A steel link steers the robot's arm and has a bearing eye at each end. Design the cover for the eye; both ends are the same, so 400 a year.

From the eye's open face: the eye is 62 across and its bore is 42. Two 20 x 42 x 12 bearings sit in it against a shoulder, and the outer ring's face lies 1 mm below the eye's. Its solid rim starts at about 35 mm diameter; inside that are the seal and the turning parts. The pin's end and its circlip stand 2.5 mm out of the eye, within a 28 mm circle. The cover has to keep the bearings in and dirt and fingers out. The side load is only the link's own 2 kg under hard acceleration, about 40 N. Oily workshop air.

The cap can hold the bearings itself, which saves a circlip in the bore. A spigot 1 mm long enters the eye and reaches the outer ring. It is 41.97 across, so it centres in the bore.

Inside 36 the cap is hollow, 4 deep from its seating face. The spigot thus touches only the ring's solid rim, and the pin's end keeps 1.5 of air. Over the hollow, 3 of the 7 mm thickness is left.

It is turned from C45 bar and nickel plated against the oily air. The outside is 58, 2 inside the eye's edge all round. Six M3 screws on a 50 circle hold it, far more than 40 N asks for. Their heads are sunk 3.2 and lie just under the surface, which leaves 3.8 of metal under each head.

The model, in CadQuery:

```python
"""Link cap."""

import cadquery as cq

CLEARANCE = {3: 3.4, 4: 4.5, 5: 5.5, 6: 6.6, 8: 9, 10: 11, 12: 13.5}
COUNTERBORE = {3: 6, 4: 8, 5: 10, 6: 11, 8: 15}
BEARINGS = {6001: (12, 28, 8, 17.1), 6004: (20, 42, 12, 27), 6901: (12, 24, 6, 15.8), 7004: (20, 42, 12, 27), 7007: (35, 62, 14, 44)}  # bore, outside, width, inner ring
SLIP = 0.03
PIVOT_BEARING = BEARINGS[6004]
CAP_D, CAP_T, CAP_SCREWS = 58, 7, (50, 6)  # screws: circle diameter, count


def turn(profile):
    """Revolves a profile of (place along the axis, diameter)."""
    return (
        cq.Workplane("XY")
        .polyline([(a, d / 2) for a, d in profile])
        .close()
        .revolve(360, (0, 0, 0), (1, 0, 0))
    )


pilot = PIVOT_BEARING[1] - SLIP
screw_circle, screw_count = CAP_SCREWS

cap = turn([(-1, 36), (-1, pilot - 0.6), (-0.7, pilot), (0, pilot), (0, CAP_D), (CAP_T - 0.5, CAP_D), (CAP_T, CAP_D - 1), (CAP_T, 0), (4, 0), (4, 36)])
cap = (
    cap.copyWorkplane(cq.Workplane("YZ", origin=(CAP_T, 0, 0)))
    .polarArray(screw_circle / 2, 0, 360, screw_count)
    .cboreHole(CLEARANCE[3], COUNTERBORE[3], 3.2)
)

result = cap
```
